Your part clamps a tiny camera up against the frame of a quadcopter. Datum: the lens axis, at the middle of the frame's bridge, y rearward.

The bridge is 2.4 mm thick and grips the upper half of the camera's round barrel, 8 mm across, which runs from y -3.4 to 1.3. Behind it come a 9 mm square block and an 11 x 11 x 0.8 mm circuit board with its rear face at y 3.3, and parts 0.6 mm proud of that.

The frame offers two flat seats facing down at x ±11.3, level with the lens axis, with pilots 3.1 mm deep for 1.4 x 5 mm screws. The pilots are open at the top, and the propellers turn about 1.5 mm above them, so no screw may stand out there.

The camera weighs 1.8 g and must keep its picture level through falls at 500 g. The floor is 15.8 mm below the axis. We build 20,000 craft a year.

A fall loads the camera with 0.0018 kg x 4,905 m/s² = 8.8 N, so stiffness and fit matter more than strength. ABS, injection moulded, gives both, and everything opens toward the seats, so the mould needs no slides.

Two saddles, each 1.2 mm thick, carry the barrel on a 4 mm radius. Their seat is raised by 0.04 mm, so with the ears tight on the frame the barrel is nipped and can't rattle. The floor meets the board's lower edge at the same nip and stops the camera from rolling, which keeps the picture level.

A pocket behind takes block and board, with at least 0.1 mm behind the board's parts. Walls are 1.2 mm. The ears are 1.9 mm thick, so a 5 mm screw reaches 3.1 mm into the frame, the pilot's full depth.

CAD program (FreeCAD, mm):

```python
"""Camera cradle."""

import math
import FreeCAD as App
import Part
from FreeCAD import Vector

DRAFT = 1
SHUT_OFF = 3  # draft where steel shuts on steel
BRIDGE_T = 2.4
LUG_X = 11.3
LUG_D = 3.6
CLEAR_D = 1.7
CAMERA_W = 11
HOLDER_D = 8
CRADLE_W, CRADLE_H, CRADLE_FRONT, CRADLE_BACK, CRADLE_WALL, CRADLE_EAR_T = 17.4, 6.6, -2.6, 5.3, 1.2, 1.9
SADDLE_NIP = 0.04  # with the cradle's ears tight on their lugs, bridge and saddles each stand so far into the lens holder
CRADLE_FLOOR = SADDLE_NIP - CAMERA_W / 2  # the floor meets the edge of the camera's board together with the saddles


def slope(degrees):
    return math.tan(math.radians(degrees))


def rectangle(width, length, z, at=(0, 0)):
    x, y = at
    corners = [(-1, -1), (1, -1), (1, 1), (-1, 1), (-1, -1)]
    return Part.makePolygon([Vector(x + i * width / 2, y + j * length / 2, z) for i, j in corners])


def rounded_rectangle(width, length, radius, z):
    x, y = width / 2 - radius, length / 2 - radius
    edges = []
    for cx, cy, start in ((x, y, 0), (-x, y, 90), (-x, -y, 180), (x, -y, 270)):
        a, b, c = [
            Vector(cx + radius * math.cos(math.radians(t)), cy + radius * math.sin(math.radians(t)), z)
            for t in (start, start + 45, start + 90)
        ]
        if edges:
            edges.append(Part.LineSegment(end, a).toShape())
        else:
            first = a
        edges.append(Part.Arc(a, b, c).toShape())
        end = c
    edges.append(Part.LineSegment(end, first).toShape())
    return Part.Wire(edges)


def tapered(width, length, z0, z1, lean_x=DRAFT, lean_y=DRAFT, at=(0, 0)):
    """A block that is width x length at z1 and narrows toward z0."""
    shrink = 2 * abs(z1 - z0)
    small = rectangle(width - shrink * slope(lean_x), length - shrink * slope(lean_y), z0, at)
    return Part.makeLoft([small, rectangle(width, length, z1, at)], True, True)


def cradle_rooms():
    """A pocket for the camera's board and holder, a core between the two saddles, and the saddles' seat."""
    width = CRADLE_W - 2 * CRADLE_WALL
    rooms = [
        tapered(width, back - front, CRADLE_FLOOR, 0, at=(0, (front + back) / 2))
        for front, back in (
            (BRIDGE_T / 2, CRADLE_BACK - CRADLE_WALL),
            (CRADLE_FRONT + CRADLE_WALL, BRIDGE_T / 2 - CRADLE_WALL),
        )
    ]
    seat = Part.makeCylinder(HOLDER_D / 2, BRIDGE_T - CRADLE_FRONT + 1, Vector(0, CRADLE_FRONT - 1, SADDLE_NIP), Vector(0, 1, 0))
    return [*rooms, seat.common(tapered(CRADLE_W, 2 * (0.5 - CRADLE_FRONT), -CRADLE_H, 0, lean_y=SHUT_OFF + 2))]


def make_camera_cradle():
    cradle = tapered(CRADLE_W, CRADLE_BACK - CRADLE_FRONT, -CRADLE_H, 0, at=(0, (CRADLE_BACK + CRADLE_FRONT) / 2))
    bottom_sides = [
        e for e in cradle.Edges
        if abs(e.CenterOfMass.z + CRADLE_H) < 0.01 and abs(e.CenterOfMass.x) > CRADLE_W / 4
    ]
    cradle = cradle.makeFillet(CRADLE_WALL, bottom_sides)

    width, length = 2 * LUG_X + LUG_D + 0.4, LUG_D + 0.4
    inset = CRADLE_EAR_T * slope(DRAFT)
    ears = Part.makeLoft([
        rounded_rectangle(width, length, CRADLE_WALL, 0),
        rounded_rectangle(width - 2 * inset, length - 2 * inset, CRADLE_WALL - inset, -CRADLE_EAR_T),
    ], True, True)
    cradle = cradle.fuse(ears).removeSplitter()

    for room in cradle_rooms():
        cradle = cradle.cut(room)
    for x in (-LUG_X, LUG_X):
        cradle = cradle.cut(Part.makeCylinder(CLEAR_D / 2, 2 * CRADLE_H, Vector(x, 0, -CRADLE_H)))
    return cradle.removeSplitter()


result = make_camera_cradle()
Part.show(result)
```
